This is the stationary frame of a drill vise. It carries the fixed jaw plate, guides the sliding jaw and holds the screw's nut thread. Heights are from the table, lengths from the fixed plate's back.

- Table: 250 mm square; M12 bolts in parallel slots 160 mm apart.
- Fixed plate: 125 x 22 x 10 mm, lower edge at 43; two M6 screws at 54, 50 mm apart.
- Sliding jaw: sole at 37. Tongue 49.8 mm wide, underside at 21.8, rear corners R6, front corners R3; it moves from 0–42 to 125.5–167.5, and must stop there. Its front 16 mm stays below 30.
- Keeper, 8–38 along the tongue: 64 mm wide, corners R5; screw heads down to 4.5.
- Screw: Tr16x4 at 48, threaded at every position between 170 and 206.

The jaws are forced apart by 9.6 kN at height 65. Drills break through mid-width. We make 6,000 a year, with one core per mould.

Grey iron, sand cast, gives jaw, ways and nut in one piece. The single core hollows the underside, leaving 7 mm side walls.

A milled window 50 mm wide lets the drill through and guides the tongue with 0.2 mm of play. Its end stops the jaw, and its corners are 6 mm in radius because the frame is stretched and bent there. Runners milled at 22 mm leave the keeper 0.2 mm. At the front, a nook with its roof at 31 mm takes the tongue's nose.

The plate sits on a 4.5 mm ledge. Behind it the jaw is 12.5 mm thick: 9.6 kN x 22 mm over 125 x 12.5² / 6 mm³ is 65 MPa, before counting the ribs. Bolsters below tie jaw and nut boss to the side walls.

The nut thread is tapped straight into the iron. Over 26 mm its pressure is 16.8 MPa, so it needs no bush. Four 16 mm slots at 158 mm centres are left as cast; M12 bolts at 160 mm fit.

CAD program (FreeCAD, mm):

```python
"""Body. X runs from the base's end behind the fixed jaw, so the fixed plate's back is at x = 22.5; the underside is z = 0."""

from math import radians, sin, tan

import FreeCAD as App
import Part
from FreeCAD import Vector

DRAFT = 1.5
STOCK = 2  # on machined faces
ROOT_R, CORNER_R, EDGE_R = 3, 2, 1.5
BASE_L, BASE_W, BASE_R, FLANGE_T = 220, 189, 6, 11
SLOT_L, SLOT_W, SLOT_PITCH_X, SLOT_PITCH_Y = 78, 16, 116, 158  # for M12 or M14 table bolts
BED_W, DECK_Z = 120, 36
WAY_X1, WAY_Z, STEP_R = 184, 37, 6
SWEEP_R = 5  # milled from the fixed jaw down into the ways
WINDOW_X0, WINDOW_X1, WINDOW_W = 32.5, 190, 50
WINDOW_R = 6  # corners left by the end mill
NOOK_X, NOOK_Z = 19.5, 31  # takes the tongue's nose when the jaws are shut
RUNNER_Z = 22
TUNNEL_W, MOUTH_W, CORE_PRINT = 106, 129, 20  # the hollow underside
BOLSTER_X0, BOLSTER_X1, BOLSTER_Z = 35, 191, 13
ARCH_W, ARCH_Z = 32, 25  # between the bolsters
TRACK_X0, TRACK_W, TRACK_R, TRACK_ROOT_R = 28, 68, 9, 1.5  # the runners, milled for the keeper
POCKET_X0, POCKET_X1, POCKET_W, POCKET_Z = 40, 168, 21.5, 31  # under each way
JAW_Z = 63
RIB_W = 12.5
HEEL_X, HEEL_W, HEEL_SLOPE, HEEL_CHAMFER = 5, 127, 3, 3.5
RECESS_X, RECESS_W, RECESS_SLOPE = 7.5, 95, 4.5  # at the foot, between the heel's ribs
SEAT_X, LEDGE_X = 22.5, 27
NUT_X, NUT_W, NUT_SLOPE, NUT_Z, NUT_ROOT_R = 192, 57, 7, 66, 4
NUT_SINK_D = 17  # leads the tap and the screw in
AXIS_Z = 48
PLATE_Z = 43
PLATE_H = 22
PLATE_SCREW_PITCH = 50
THREAD_D = 16
M6 = 6
LEAN = tan(radians(DRAFT))
PLATE_SCREW_Z = PLATE_Z + PLATE_H / 2
NUT_X1 = BASE_L - LEAN * (AXIS_Z + STOCK)


def within(part, x0, x1, width, z0, z1):
    """The edges that have their centre in the given room."""
    room = App.BoundBox(x0, -width / 2, z0, x1, width / 2, z1)
    return [edge for edge in part.Edges if room.isInside(edge.CenterOfMass)]


def sharp(part):
    """The edges at which two faces meet at an angle."""

    def angled(edge):
        faces = part.ancestorsOfType(edge, Part.Face)
        if len(faces) != 2:
            return False
        middle = edge.valueAt((edge.FirstParameter + edge.LastParameter) / 2)
        first, second = [face.normalAt(*face.Surface.parameter(middle)) for face in faces]
        return first.cross(second).Length > sin(radians(8))

    return [edge for edge in part.Edges if angled(edge)]


def outline(x0, x1, width, z, r0=0, r1=0, y=0):
    """A rectangle at height z, with its corners rounded by r0 at x0 and by r1 at x1."""
    y0, y1 = y - width / 2, y + width / 2
    if not r0:
        corners = [(x0, y0), (x1, y0), (x1, y1), (x0, y1), (x0, y0)]
        return Part.makePolygon([Vector(cx, cy, z) for cx, cy in corners])
    up = Vector(0, 0, 1)
    return Part.Wire([
        Part.makeLine(Vector(x0 + r0, y0, z), Vector(x1 - r1, y0, z)),
        Part.makeCircle(r1, Vector(x1 - r1, y0 + r1, z), up, 270, 360),
        Part.makeLine(Vector(x1, y0 + r1, z), Vector(x1, y1 - r1, z)),
        Part.makeCircle(r1, Vector(x1 - r1, y1 - r1, z), up, 0, 90),
        Part.makeLine(Vector(x1 - r1, y1, z), Vector(x0 + r0, y1, z)),
        Part.makeCircle(r0, Vector(x0 + r0, y1 - r0, z), up, 90, 180),
        Part.makeLine(Vector(x0, y1 - r0, z), Vector(x0, y0 + r0, z)),
        Part.makeCircle(r0, Vector(x0 + r0, y0 + r0, z), up, 180, 270),
    ])


def block(x0, x1, width, z0, z1, radius=0, y=0, angle=DRAFT):
    """A block of the given plan at z0, with its walls drafted toward z1."""
    plan = outline(x0, x1, width, z0, radius, radius, y)
    if angle == 0:
        return Part.Face(plan).extrude(Vector(0, 0, z1 - z0))
    inset = tan(radians(angle)) * (z1 - z0)
    top_r = radius - inset if radius else 0
    top = outline(x0 + inset, x1 - inset, width - 2 * inset, z1, top_r, top_r, y)
    return Part.makeLoft([plan, top], True, True)


def body_core():
    """The hollow under the bed. It leaves two bolsters each under the fixed jaw and the nut boss, which carry their moments to the side walls."""
    start, end, roof = -CORE_PRINT, BASE_L + CORE_PRINT, RUNNER_Z - STOCK
    pocket_y = (TUNNEL_W - POCKET_W) / 2
    rooms = [(start, end, ARCH_W, ARCH_Z, 0), (BOLSTER_X0, BOLSTER_X1, TUNNEL_W, roof, 0),
             (NOOK_X - 1, TRACK_X0 + TRACK_R, WINDOW_W + 2 * STOCK, roof, 0), (TRACK_X0 - 1, POCKET_X1, TRACK_W + STOCK, roof, 0),
             *((POCKET_X0, POCKET_X1, POCKET_W, POCKET_Z, y) for y in (-pocket_y, pocket_y))]
    core = block(start, end, MOUTH_W, -STOCK, BOLSTER_Z, angle=45)
    for x0, x1, width, top, y in rooms:
        room = block(x0, x1, width, -STOCK, top, 2 * ROOT_R, y)
        room = room.makeFillet(ROOT_R, within(room, x0 - 1, x1 + 1, BASE_W, top - 0.1, top + 0.1))
        core = core.fuse(room).removeSplitter()
    return core


def fixed_jaw():
    """The fixed jaw as cast: a wall with a rib at each end of its back, on a filleted foot."""
    heel_top_x = HEEL_X + tan(radians(HEEL_SLOPE)) * (JAW_Z - FLANGE_T)
    lean = LEAN * (JAW_Z - FLANGE_T)
    heel = Part.makeLoft([
        outline(HEEL_X, LEDGE_X, HEEL_W, FLANGE_T),
        outline(heel_top_x, LEDGE_X - lean, HEEL_W - 2 * lean, JAW_Z),
    ], True, True)
    back = within(heel, heel_top_x - 0.1, heel_top_x + 0.1, 1, JAW_Z - 0.1, JAW_Z + 0.1)
    heel = heel.makeChamfer(HEEL_CHAMFER, back)
    heel = heel.cut(block(-RIB_W, RECESS_X, RECESS_W, FLANGE_T, JAW_Z, ROOT_R, angle=-RECESS_SLOPE))
    heel = heel.makeFillet(EDGE_R, [edge for edge in sharp(heel) if edge.CenterOfMass.z > FLANGE_T + 0.1])
    foot = block(HEEL_X - ROOT_R, LEDGE_X + 2 * ROOT_R, HEEL_W + 4 * ROOT_R, FLANGE_T - 1, FLANGE_T, angle=0)
    jaw = heel.fuse(foot)
    return jaw.makeFillet(ROOT_R, within(jaw, HEEL_X - 1, LEDGE_X + 1, HEEL_W + 1, FLANGE_T - 0.1, FLANGE_T + 0.1))


def nut_boss():
    top_w = NUT_W - 2 * tan(radians(NUT_SLOPE)) * (NUT_Z - DECK_Z)
    x0, x1 = NUT_X - LEAN * (WAY_Z - DECK_Z), BASE_L - LEAN * (DECK_Z + STOCK)
    lean = LEAN * (NUT_Z - DECK_Z)
    boss = Part.makeLoft([
        outline(x0, x1, NUT_W, DECK_Z),
        outline(x0 + lean, x1 - lean, top_w, NUT_Z),
    ], True, True)
    return boss.makeFillet(CORNER_R, [
        edge for edge in boss.Edges
        if edge.CenterOfMass.z > DECK_Z + 1 and edge.CenterOfMass.x < BASE_L - ROOT_R
    ])


def groove(x0, x1, z, radius):
    """A cast channel right across the bed."""
    lean = LEAN * (JAW_Z - z)
    corners = [(x0, z), (x1, z), (x1 + lean, JAW_Z), (x0 - lean, JAW_Z), (x0, z)]
    profile = Part.makePolygon([Vector(px, -BASE_W / 2, pz) for px, pz in corners])
    channel = Part.Face(profile).extrude(Vector(0, BASE_W, 0))
    return channel.makeFillet(radius, within(channel, x0 - 1, x1 + 1, 1, z - 0.1, z + 0.1))


def raised_ways():
    """The raised part of the bed: it sweeps down from the fixed jaw, and steps down gently short of the nut boss."""
    return (
        block(SEAT_X, NUT_X - ROOT_R, BED_W, -STOCK, PLATE_Z + STOCK)
        .cut(groove(LEDGE_X + STOCK, BASE_L, WAY_Z + STOCK, ROOT_R))
        .cut(groove(WAY_X1 - STEP_R / 2, BASE_L, DECK_Z, STEP_R))
    )


def table_slot():
    """The room of a slot along x, centred on the z axis and widening upward."""
    reach = (SLOT_L - SLOT_W) / 2
    up = Vector(0, 0, 1)
    wires = []
    for z in (-STOCK, FLANGE_T):
        radius = SLOT_W / 2 + LEAN * (z + STOCK)
        wires.append(Part.Wire([
            Part.makeLine(Vector(-reach, -radius, z), Vector(reach, -radius, z)),
            Part.makeCircle(radius, Vector(reach, 0, z), up, -90, 90),
            Part.makeLine(Vector(reach, radius, z), Vector(-reach, radius, z)),
            Part.makeCircle(radius, Vector(-reach, 0, z), up, 90, 270),
        ]))
    return Part.makeLoft(wires, True, True)


def base():
    """The base plate: two halves, joined by a web between the notches."""
    inset = LEAN * (STOCK + FLANGE_T)
    half_l = (BASE_L - SLOT_W) / 2
    notch_y = (SLOT_PITCH_Y + SLOT_L - SLOT_W) / 2
    half = Part.makeLoft([
        outline(0, half_l, BASE_W, -STOCK, BASE_R, ROOT_R),
        outline(inset, half_l - inset, BASE_W - 2 * inset, FLANGE_T, BASE_R - inset, ROOT_R - inset),
    ], True, True)
    slot = table_slot()
    notch = slot.rotated(Vector(0, 0, 0), Vector(0, 0, 1), 90)
    plate = block(BASE_L / 2 - SLOT_W, BASE_L / 2 + SLOT_W, BASE_W - SLOT_W, -STOCK, FLANGE_T, angle=0)
    for y in (-notch_y, notch_y):
        plate = plate.cut(notch.translated(Vector(BASE_L / 2, y, 0)))
    plate = plate.fuse(half).fuse(half.mirror(Vector(BASE_L / 2, 0, 0), Vector(1, 0, 0))).removeSplitter()
    for x in (-SLOT_PITCH_X / 2, SLOT_PITCH_X / 2):
        for y in (-SLOT_PITCH_Y / 2, SLOT_PITCH_Y / 2):
            plate = plate.cut(slot.translated(Vector(BASE_L / 2 + x, y, 0)))
    return plate


def body_casting():
    # Bed and nut boss, flush with the base's end
    bed = block(SEAT_X, BASE_L, BED_W, -STOCK, DECK_Z)
    bed = bed.makeFillet(CORNER_R, within(bed, LEDGE_X, NUT_X, BED_W, DECK_Z - 0.1, DECK_Z + 0.1))
    casting = base().fuse(bed).removeSplitter()
    casting = casting.makeFillet(ROOT_R, within(casting, LEDGE_X, NUT_X, BED_W, FLANGE_T - 0.1, FLANGE_T + 0.1))
    casting = casting.fuse(nut_boss()).removeSplitter()
    casting = casting.makeFillet(
        NUT_ROOT_R, within(casting, WINDOW_X1, BASE_L - CORNER_R, BED_W, DECK_Z - 0.1, DECK_Z + 0.1)
    )

    def exposed(edge):
        center = edge.CenterOfMass
        covered = HEEL_X < center.x < NUT_X and abs(center.y) < HEEL_W / 2
        return center.z > 0.1 - STOCK and not covered

    casting = casting.makeFillet(EDGE_R, [edge for edge in sharp(casting) if exposed(edge)])
    # Ways and fixed jaw
    casting = casting.fuse(raised_ways()).removeSplitter()
    casting = casting.fuse(fixed_jaw()).removeSplitter()
    casting = casting.makeFillet(CORNER_R, within(casting, LEDGE_X - 1, LEDGE_X, BED_W, FLANGE_T + ROOT_R, PLATE_Z))
    # Hollow underside
    return casting.cut(body_core())


# Underside, runners, window, ways and plate seat
underside = block(-CORE_PRINT, BASE_L + CORE_PRINT, BASE_W + CORE_PRINT, -2 * STOCK, 0, angle=0)
track = block(TRACK_X0, WINDOW_X1, TRACK_W, 0, RUNNER_Z, TRACK_R, angle=0)
track = track.makeFillet(
    TRACK_ROOT_R, within(track, TRACK_X0 - 1, WINDOW_X1 + 1, BASE_W, RUNNER_Z - 0.1, RUNNER_Z + 0.1)
)
ways = block(LEDGE_X, WAY_X1 + CORNER_R, BASE_W, WAY_Z, NUT_Z, angle=0)
ways = ways.makeFillet(SWEEP_R, within(ways, LEDGE_X - 0.1, LEDGE_X + 0.1, 1, WAY_Z - 0.1, WAY_Z + 0.1))
body = (
    body_casting()
    .cut(underside)
    .cut(track)
    .cut(block(WINDOW_X0, WINDOW_X1, WINDOW_W, 0, NUT_Z, WINDOW_R, angle=0))
    .cut(block(NOOK_X, BASE_L / 2, WINDOW_W, 0, NOOK_Z, WINDOW_R, angle=0))
    .cut(ways)
    .cut(block(SEAT_X, LEDGE_X, BASE_W, PLATE_Z, NUT_Z, angle=0))
    .removeSplitter()
)

# Tapped holes for the plate screws and the lead screw
for y in (-PLATE_SCREW_PITCH / 2, PLATE_SCREW_PITCH / 2):
    body = body.cut(Part.makeCylinder(M6 / 2, LEDGE_X, Vector(0, y, PLATE_SCREW_Z), Vector(1, 0, 0)))
lead_screw_profile = Part.makePolygon([
    Vector(x, 0, AXIS_Z + r) for x, r in [
        (WINDOW_X1, 0),
        (WINDOW_X1, THREAD_D / 2),
        (NUT_X1 - (NUT_SINK_D - THREAD_D) / 2, THREAD_D / 2),
        (NUT_X1, NUT_SINK_D / 2),
        (BASE_L, NUT_SINK_D / 2),
        (BASE_L, 0),
        (WINDOW_X1, 0),
    ]
])
lead_screw = Part.Face(lead_screw_profile).revolve(Vector(0, 0, AXIS_Z), Vector(1, 0, 0), 360)
body = body.cut(lead_screw)

result = body
Part.show(result)
```
